The robot's upper cover is a faceted hood, and this is its front face, between two slanting cheeks of 2 mm aluminium sheet. Heights are from the shelf below. The inside of the face is 103.3 mm wide at the shelf, 79.6 at 85 mm and 86.4 at 190 mm. It leans back 22 mm over the lower part and another 86 over the upper. Below lies a foam gasket, 3 mm thick, to be squeezed to 2. Above, a flat flange of the lidar's pedestal covers the top edge, its underside at 190 mm. Across the inside of the face a 2 mm aluminium ledge is welded tight, its top at 188 mm, for a gasket under that flange. Behind the lower part is a bracket with four M4 nuts, 50 mm apart across, 30 and 70 mm up the slope. On the upper part stands a lidar on a pedestal, about 1.5 kg, with M4 threads 58 mm apart, 60 and 115 mm up the slope from the crease. The joints to the cheeks must be watertight and smooth. 80 a year.

Two flats and one crease make a single folded blank: 2 mm 5052-H32, which takes the bend and welds well. The bend is about 25 degrees with a 2 mm inside radius, so the crease needs no seam.

The side edges stop at the inner corners shared with the cheeks. That leaves an open V outside, which the weld fills before it is ground smooth. At the crease each side is a further 0.2 mm short, for fit-up.

The bottom edge ends 2 mm above the shelf and presses on the gasket. The top is cut square to the sheet and set back, so that its outer edge comes level with the flange's underside.

Four holes in the lower flat meet the bracket. Four in the upper take screws from inside into the pedestal, so no heads show round the lidar.

The part in build123d (millimetres):

```python
"""Cover front, where it sits on the robot: X forward, Y left, Z up from the ground. The shelf's top is at Z = 585."""

import math
from typing import NamedTuple
from build123d import *

X = Vector(1, 0, 0)
Z = Vector(0, 0, 1)
RIGHT, LEFT = SIDES = (-1, 1)
SIDE_NAME = {RIGHT: "right", LEFT: "left"}
SHEET = 2
SHELF_Z, SHELF_T = 582, 3
SHELF_TOP = SHELF_Z + SHELF_T
CREASE_Z = 670
DECK_Z = 775
FACETS = {SHELF_TOP: (-178, 128, 165, 248), CREASE_Z: (-162, 117, 141, 226), DECK_Z: (-128, 82, 99, 140)}
FACET_YAW, NOSE_ANGLE, COVER_WALL = 2, 40, 2
ROOF_GAP = 2
LAMP_X, LAMP_Z = 51, 629
CLEARANCE = {2.9: 3.4, 3: 3.4, 4: 4.5, 5: 5.5, 6: 6.6, 8: 9}
CLINCH = {3: (4.2, 6.3, 1.5), 4: (5.4, 7.9, 2), 6: (8.7, 11, 4)}  # shank, body, height
CUT = Mode.SUBTRACT
UPRIGHT = (Align.CENTER, Align.CENTER, Align.MIN)


def sin(angle):
    return math.sin(math.radians(angle))


def cos(angle):
    return math.cos(math.radians(angle))


def tan(angle):
    return math.tan(math.radians(angle))


def facing(at, way, x_dir=None):
    """The place at a point whose Z looks along way."""
    return Plane(origin=at, x_dir=x_dir, z_dir=way).location


def point(place, *at):
    return (place * Pos(Vector(*at))).position


def heading(place, way):
    return point(place, way) - place.position


def grid(us, vs):
    return [(u, v) for u in us for v in vs]


def outline(corners):
    """A polygon of (u, v) or (u, v, corner radius)."""
    if sum(a[0] * b[1] - a[1] * b[0] for a, b in zip(corners, corners[1:] + corners[:1])) < 0:
        corners = corners[::-1]
    with BuildSketch() as sketch:
        Polygon(*[c[:2] for c in corners], align=None)
        for u, v, radius in (c for c in corners if len(c) > 2 and c[2]):
            fillet(sketch.vertices().sort_by_distance((u, v, 0))[0], radius)
    return sketch.sketch


def both_halves(corners):
    """A half outline and its mirror image in v."""
    return corners + [(c[0], -c[1], *c[2:]) for c in corners[::-1]]


def oblong(u0, u1, v0, v1, radius=0):
    return outline([(u0, v0, radius), (u1, v0, radius), (u1, v1, radius), (u0, v1, radius)])


def upward(sketch, z0, z1, mode=Mode.ADD, place=Pos()):
    """Extrudes a sketch in (x, y)."""
    extrude(place * Pos(0, 0, z0) * sketch, z1 - z0, dir=heading(place, Z), mode=mode)


def bosses(starts, way, diameter, length, mode=Mode.ADD):
    with Locations(*[facing(p, way) for p in starts]):
        Cylinder(diameter / 2, length, align=UPRIGHT, mode=mode)


def holes(starts, way, diameter, depth):
    bosses(starts, way, diameter, depth, CUT)


def turned(profile, place=Pos(), mode=Mode.ADD):
    """Revolves a closed profile of (diameter, z) about the Z of a place."""
    section = place * Plane.XZ.location * outline([(c[0] / 2, *c[1:]) for c in profile])
    revolve(section, Axis(place.position, heading(place, Z)), mode=mode)


class Screws(NamedTuple):
    """A set of like screws: where their heads bear, the way they point, and what they clamp."""
    kind: str
    d: float
    length: float
    seats: list
    way: Vector
    grip: float

    def at(self, depth):
        return [Vector(p) + self.way * depth for p in self.seats]

    @property
    def thread_depth(self):
        return self.length - self.grip + 2

    def moved(self, place):
        return self._replace(seats=[point(place, p) for p in self.seats], way=heading(place, self.way))


def clearance(*sets):
    for s in sets:
        holes(s.seats, s.way, CLEARANCE[s.d], s.grip)
        for p in s.seats if s.kind == "sunk" else []:
            turned([(0, 0), (2.24 * s.d, 0), (0, 1.12 * s.d)], facing(p, s.way), CUT)


def clinch_holes(*sets, through=SHEET):
    for s in sets:
        holes(s.at(s.grip), s.way, CLINCH[s.d][0], through)


def vertical(kind, d, length, plan, z, way, grip):
    return Screws(kind, d, length, [(x, y, z) for x, y in plan], Z * way, grip)


def facet_frame(side):
    return Rot(0, 0, -side * FACET_YAW)


def facet_y(level, inset=0):
    return FACETS[level][1] * cos(FACET_YAW) - inset


def on_facet(side, x, z):
    """A place on a side facet of the upper cover, Z outward."""
    low, high = (SHELF_TOP, CREASE_Z) if z < CREASE_Z else (CREASE_Z, DECK_Z)
    lean = (facet_y(low) - facet_y(high)) / (high - low)
    return facet_frame(side) * facing((x, side * (facet_y(low, COVER_WALL) - lean * (z - low)), z), (0, side, lean), X) * Pos(0, 0, SHEET)


def face_screws(kind, d, length, plan, place, grip, proud=0):
    return vertical(kind, d, length, plan, proud, -1, grip).moved(place)


TOWER_X = -8
FACET_SCREWS = {s: face_screws("button", 4, 8, [(x * k, v * -s) for x, v in ((68, 27), (84, -27)) for k in SIDES], on_facet(s, TOWER_X, 719), SHEET) for s in SIDES}
NOSE_LEAN = math.degrees(math.atan((FACETS[SHELF_TOP][3] - FACETS[CREASE_Z][3]) / (CREASE_Z - SHELF_TOP)))
NOSE_FACE = Pos(FACETS[SHELF_TOP][3] - COVER_WALL, 0, SHELF_TOP) * Rot(0, 90 - NOSE_LEAN, 0) * Pos(0, 0, SHEET)
NOSE_SCREWS = face_screws("button", 4, 8, grid((-30, -70), (-25, 25)), NOSE_FACE, SHEET)
LAMPS = {s: on_facet(s, LAMP_X - 4, LAMP_Z) for s in SIDES}
LAMP_SCREWS = vertical("button", 3, 10, grid((-65, 65), [0]), 5, -1, 5)


def facet_corners(level):
    """The upper cover's inner corners at a level, from the right rear round by the nose."""
    rear, half, corner, nose = FACETS[level]
    mitre, slant = COVER_WALL / cos((NOSE_ANGLE - FACET_YAW) / 2), (NOSE_ANGLE + FACET_YAW) / 2
    x, y = corner - mitre * sin(slant), half - corner * tan(FACET_YAW) - mitre * cos(slant)
    rear, nose = rear + COVER_WALL, nose - COVER_WALL
    return [Vector(u, -v, level) for u, v in both_halves([(rear, y + (x - rear) * tan(FACET_YAW)), (x, y), (nose, y - (nose - x) * tan(NOSE_ANGLE))])]


FACET_NAMES = ["Cover side right", "Cover cheek right", "Cover front", "Cover cheek left", "Cover side left", "Cover rear"]


def facet_edges(name):
    k = FACET_NAMES.index(name)
    return [(corners[k], corners[(k + 1) % 6]) for corners in map(facet_corners, FACETS)]


def facet_plane(name, upper=True):
    """The inner face of a facet, from the middle of its crease: Y up the slope, Z outward."""
    low, (a, b), high = facet_edges(name)
    return Plane((a + b) / 2, b - a, (b - a).cross(high[0] - a if upper else a - low[0]))


HATCHES = {s: facet_plane(f"Cover cheek {SIDE_NAME[s]}").location * Pos(0, 0, SHEET) for s in SIDES}
HATCH_HOLES = [(-25, 56), (-33, 90)]  # on the right cheek
HATCH_SCREWS = {s: face_screws("button", 3, 8, [(-s * u, v) for u, v in HATCH_HOLES], HATCHES[s], SHEET, SHEET) for s in SIDES}
BACK_SCREWS = [face_screws("button", 4, 8, grid((-u, u), [v]), facet_plane("Cover rear", v > 0).location, 0, SHEET) for u, v in ((98, 34), (114, -48))]  # they blank spare fixings
BROW = facet_plane("Cover front").location
PEDESTAL_SCREWS = vertical("button", 4, 8, grid((-29, 29), (60, 115)), 0, 1, SHEET).moved(BROW)
name = "Cover front"

low, (a, b), high = facet_edges(name)
lower, upper = facet_plane(name, False), facet_plane(name)
angle, half = lower.z_dir.get_angle(upper.z_dir), (b - a).length / 2 - 0.2
setback = SHEET * tan(angle / 2)
side = LEFT if "left" in name else RIGHT
with BuildPart() as part:
    for plane, edge, way in ((lower, low, -1), (upper, high, 1)):
        short = (SHEET * plane.z_dir.Z if way > 0 else -ROOF_GAP) / plane.y_dir.Z
        far = [(p.X, p.Y - short) for p in map(plane.to_local_coords, edge[::-1])]
        upward(outline([(-half, way * setback), (half, way * setback), *far]), 0, SHEET, place=plane.location)
    bend = lower.location * Pos(0, -setback, 0)
    revolve(bend * Plane.XZ.location * oblong(-half, half, 0, SHEET), Axis(point(bend, 0, 0, -SHEET), -lower.x_dir), angle)
    if "side" in name:
        holes([LAMPS[side].position], heading(LAMPS[side], -Z), 12, SHEET)
        clinch_holes(LAMP_SCREWS.moved(LAMPS[side]))
        clearance(FACET_SCREWS[side])
    if "cheek" in name:
        upward(outline([(-side * u, v, 5) for u, v in ((-12, 24), (26, 24), (-12, 88))]), -SHEET, 0, CUT, HATCHES[side])
        clinch_holes(HATCH_SCREWS[side])
    if "front" in name:
        clearance(NOSE_SCREWS, PEDESTAL_SCREWS)
    if "rear" in name:
        clinch_holes(*BACK_SCREWS)

result = part.part
```
